- This shaft turns the cam that winds a small jumping robot's springs, one turn a jump.
- Datum: the body's middle plane, measured along the shaft.
- Cam: 2.2 mm wide, centred on the datum. Gear: 2.6 mm wide, centred 5.7 mm to the far side.
- Both have a 3.04 mm bore with a flat 1.02 mm from the axis, and are bonded to the shaft.
- Two ball bearings, 2 mm bore and 2.3 mm wide, with inner faces 11.6 mm either side of the datum. Their seats are closed 14.4 mm out.
- The cam presses sideways with 72 N; the gear brings 88 N mm.
- Each gram counts: the whole robot may weigh 50 g.
- Dry laboratory, 5 shafts a year.

With 36 N at each bearing and 12.75 mm to the middle, the shaft bends with 459 N mm under the cam. The flatted 3 mm section there has a modulus of about 2.0 mm³, so the stress is near 230 MPa. Aluminium 7075-T6 yields at about 500 MPa and is a third of steel's weight.

It starts as 3 mm ground bar. A 2 mm journal is turned on each end, with shoulders 11.4 mm from the middle, which leaves 0.2 mm of play at each bearing. The ends stand at 13.8 mm, clear of the closed seats.

Flats are milled 1 mm from the axis. That is the journal's radius, so the cutter runs straight out over the end. Between the flats, 3.3 mm of full round remains: cam and gear slide on from opposite ends and each stops against it.

The part in CadQuery (millimetres):

```python
"""Cam shaft."""

import cadquery as cq

PIN = 2
LEAD_IN = 0.3  # the chamfer on the shaft's ends
CAM_GEAR_LANE, CAM_GEAR_W = -5.7, 2.6  # the gear's middle, from the datum, and its width
SHAFT_D, SHAFT_FLAT, SHAFT_SHOULDER, SHAFT_END = 3, 1, 11.4, 13.8  # the cam shaft's flats from its axis, its ends from the middle
CAM_W = 2.2
SHAFT_LAND = (CAM_GEAR_LANE + CAM_GEAR_W / 2, -CAM_W / 2)  # between the shaft's flats; it is the shoulder of gear and cam
THROUGH = 40  # a cut that passes the whole piece

shaft = (
    cq.Workplane("XY")
    .cylinder(2 * SHAFT_SHOULDER, SHAFT_D / 2)
    .union(cq.Workplane("XY").cylinder(2 * SHAFT_END, PIN / 2))
    .faces("<Z or >Z")
    .edges()
    .chamfer(LEAD_IN)
)
flat = cq.Workplane("XY").box(SHAFT_D, SHAFT_D, THROUGH, centered=(False, True, False))
for z in (SHAFT_LAND[0] - THROUGH, SHAFT_LAND[1]):
    shaft = shaft.cut(flat.translate((SHAFT_FLAT, 0, z)))

result = shaft
```
